- Finishes the open end of a square aluminium crossbar and guides a lashing strap out of it.
- The bar is 25 mm square outside and 20 mm inside. Datum: the bar's axis at its sawn end.
- The strap is webbing, 15 × 1.5 mm. Inside the bar it lies flat with its underside 1 mm above the axis.
- On leaving, the strap turns down by about 69 degrees toward a ring on a float. It is pulled hand-tight and works a little in waves.
- Hands grip the bar close by, so nothing may be sharp.
- Salt water and sun.
- 240 a year.

A sawn aluminium edge would cut the webbing, so the plug's main feature is a rounded lip of 3 mm radius under the strap's way out. The passage is 17 mm wide for the 15 mm strap. It is 4 mm high inside the bar and opens upward toward the mouth, which leaves room to thread a cut end.

The spigot is 19.6 mm square and 16 mm deep. That leaves 0.2 mm all round for adhesive, and a chamfer starts it into the bar. A flange 1.5 mm thick covers the sawn edge and matches the bar's outline, with its four corners rounded to 2 mm for the hand. The edge round its outer face is rounded to 1 mm, because a hand can rub on it: the four corners alone would leave 97 mm of square edge there. The edges at the sides and top of the strap's mouth, where the webbing can rub as well, have the same radius. The lip and the mouth's rounds turn through 74 degrees, which is more than the strap's 69, and so meet the flange's face at a blunt 16 degrees.

At 240 a year a mould would not pay back, and sintered nylon needs no tool at all.

The model, in CadQuery:

```python
"""Bar plug. Closes the bar at x = 0, and leads the strap out over a round lip."""

import cadquery as cq

BAR = 25
BAR_WALL = 2.5
BAR_CORNER = 2
PLUG_FLANGE = 1.5
STRAP_W = 15
STRAP_LIFT = 1
STRAP_LIP = 3
EDGE_R = 1  # round the flange's face, and at the sides and top of the strap's mouth

inside, depth = BAR - 2 * BAR_WALL, 16
half, roof = STRAP_W / 2 + 1, STRAP_LIFT + 7.5
along, across = 0.96, 0.72  # what a round of radius 1 covers in 74 degrees; the strap turns by 69
bend = PLUG_FLANGE - along * EDGE_R  # where the mouth begins to widen
lip = PLUG_FLANGE - STRAP_LIP
foot = (lip + along * STRAP_LIP, STRAP_LIFT - across * STRAP_LIP)  # from here the lip runs straight to the flange's face

passage = (
    cq.Workplane("XZ")
    .moveTo(lip, STRAP_LIFT)
    .lineTo(-depth, STRAP_LIFT)
    .lineTo(-depth, STRAP_LIFT + 4)
    .lineTo(bend, roof)
    .radiusArc((PLUG_FLANGE, roof + across * EDGE_R), -EDGE_R)
    .lineTo(PLUG_FLANGE, STRAP_LIFT - STRAP_LIP * 6 / 7)
    .lineTo(*foot)
    .radiusArc((lip, STRAP_LIFT), -STRAP_LIP)
    .close()
    .extrude(half + EDGE_R, both=True)
)
sides = (  # its sides, from above
    cq.Workplane("XY")
    .moveTo(bend, -half)
    .lineTo(-BAR, -half)
    .lineTo(-BAR, half)
    .lineTo(bend, half)
    .radiusArc((bend + EDGE_R, half + EDGE_R), -EDGE_R)
    .lineTo(bend + EDGE_R, -half - EDGE_R)
    .radiusArc((bend, -half), -EDGE_R)
    .close()
    .extrude(BAR, both=True)
)
passage = passage.intersect(sides)

flange = (
    cq.Workplane("YZ")
    .rect(BAR, BAR)
    .extrude(PLUG_FLANGE)
    .edges("|X")
    .fillet(BAR_CORNER)
    .faces(">X")
    .edges()
    .fillet(EDGE_R)
)
plug = (
    cq.Workplane("YZ")
    .rect(inside - 0.4, inside - 0.4)
    .extrude(-depth)
    .edges("|X")
    .fillet(1)
    .faces("<X")
    .edges()
    .chamfer(0.8)
    .union(flange)
    .cut(passage)
)

result = plug
```
